This lid closes the battery hatchway on top of a disposal robot's nose and carries the operator's switches and a camera. Datum: middle of the hatchway's rear edge, x forward.

- Hatchway 207 mm long and 272 wide. The flat frame round it runs from x = −22 to 225 and 160 mm to each side.
- A 2 mm rubber gasket lies between, to be squeezed to 1.7 mm. IP55.
- A switch box, 155 × 180 mm, is welded on top from x = 13 to 168, centred. The switches' wires pass down into the hull.
- Camera with two M4 ears at x = 190, 33 mm either side; its cable passes an M12 gland at x = 190, 95 mm to the right.
- Two handles with M6 ends 90 mm apart, centred at x = 58, 118 mm to each side.
- It comes off for every battery change.
- 40 needed a year.

Since the lid is lifted off by hand, I want it light, yet flat enough to press a gasket. A single 3.04 mm sheet of 5052 does it, laser-cut with most of its holes. The alloy welds well to the switch box.

The sheet is 240 × 316 mm. It stays 2 mm inside the frame at the sides and overlaps the hatchway by 15 to 22 mm all round.

Twelve 5.5 mm holes take M5 screws: four along each side at 74 mm pitch, and two more at each end. They spread the pressure on the gasket without a stiffening flange.

Under the switch box is an opening of 143 × 168 mm. That leaves a 6 mm ledge all round for the box to stand on while it is welded.

The camera's two holes are 5.4 mm, for M4 clinch nuts, so the camera's screws go in from above. The lid is brushed and painted after welding.

The part in build123d (millimetres):

```python
"""Nose lid. The middle of the hatchway's rear edge lies at x = 182, y = 0 here, and the sheet's underside at z = 0."""

import math
from build123d import *

T3 = 3.04
CLEAR = {3: 3.4, 4: 4.5, 5: 5.5, 6: 6.6, 8: 9, 10: 11, 12: 13.5}  # ISO 273 medium
CLINCH = {4: (5.4, 7.9), 5: (6.4, 8.7)}  # self-clinching nuts: hole and body
NOSE_X = 407
DECK_HALF = 160
LID_REAR = 167
CONSOLE = (195, -90, 350, 90)
NOSE_CAMERA = (390, 0)
CAMERA_EARS = [(-18, -33), (-18, 33)]
NOSE_GLAND = (372, -95)
LID_HANDLE_AT, LID_HANDLE = (240, 118), (12, 90, 26, 14)  # rod, span, rise, bend radius
LID_SCREWS = [(x, s * 148) for x in (176, 250, 324, 398) for s in (-1, 1)] + [(x, s * 60) for x in (176, 398) for s in (-1, 1)]
WAY = {"x": Vector(1, 0, 0), "y": Vector(0, 1, 0), "z": Vector(0, 0, 1)}
CUT = Mode.SUBTRACT


def moved(points, by):
    return [(u + by[0], v + by[1]) for u, v in points]


def rect(u0, v0, u1, v1, r=0):
    return [(u0, v0, r), (u1, v0, r), (u1, v1, r), (u0, v1, r)]


def across(axis, at):
    """The sketch plane square to an axis; its coordinates are (y, z), (x, z) or (x, y). A plane stands for its own z."""
    if isinstance(axis, Plane):
        return axis.offset(at)
    return {"x": Plane.YZ.offset(at), "y": Plane.XZ.offset(-at), "z": Plane.XY.offset(at)}[axis]


def outline(plane, corners):
    """A closed sketch through corners (u, v), or (u, v, radius) where they are rounded."""
    spots = [Vector(*c[:2]) for c in corners]
    turns = []
    for k, corner in enumerate(corners):
        here, r = spots[k], corner[2] if len(corner) > 2 else 0
        back, on = (spots[k - 1] - here).normalized(), (spots[(k + 1) % len(spots)] - here).normalized()
        half = math.radians(back.get_angle(on)) / 2
        reach = r / math.tan(half)
        turns.append((here + back * reach, here + (back + on).normalized() * (r / math.sin(half) - r), here + on * reach) if r else (here,))
    lines = [Edge.make_line(turns[k - 1][-1], turn[0]) for k, turn in enumerate(turns) if (turns[k - 1][-1] - turn[0]).length > 1e-6]
    return plane * Face(Wire(lines + [Edge.make_three_point_arc(*turn) for turn in turns if len(turn) == 3]))


def along(axis, start, end):
    return (axis.z_dir if isinstance(axis, Plane) else WAY[axis]) * math.copysign(1, end - start)


def prism(axis, start, end, corners, mode=Mode.ADD):
    """Extrudes an outline between two places on an axis."""
    extrude(outline(across(axis, start), corners), abs(end - start), dir=along(axis, start, end), mode=mode)


def rounds(axis, start, end, points, d, mode=Mode.ADD):
    """Extrudes circles between two places on an axis."""
    with BuildSketch(across(axis, start)) as circles:
        with Locations(*points):
            Circle(d / 2)
    extrude(circles.sketch, abs(end - start), dir=along(axis, start, end), mode=mode)


def holes(axis, start, end, points, d):
    rounds(axis, start, end, points, d, CUT)


def nose_lid_outline():
    return rect(LID_REAR, 2 - DECK_HALF, NOSE_X, DECK_HALF - 2, 6)


with BuildPart() as lid:
    prism("z", 0, T3, nose_lid_outline())
    prism("z", 0, T3, rect(CONSOLE[0] + 6, CONSOLE[1] + 6, CONSOLE[2] - 6, CONSOLE[3] - 6, 6), CUT)
    holes("z", 0, T3, LID_SCREWS, CLEAR[5])
    holes("z", 0, T3, [(LID_HANDLE_AT[0] + u * LID_HANDLE[1] / 2, v * LID_HANDLE_AT[1]) for u in (-1, 1) for v in (-1, 1)], CLEAR[6])
    holes("z", 0, T3, moved(CAMERA_EARS, NOSE_CAMERA), CLINCH[4][0])
    holes("z", 0, T3, [NOSE_GLAND], 12.3)

result = lid.part
```
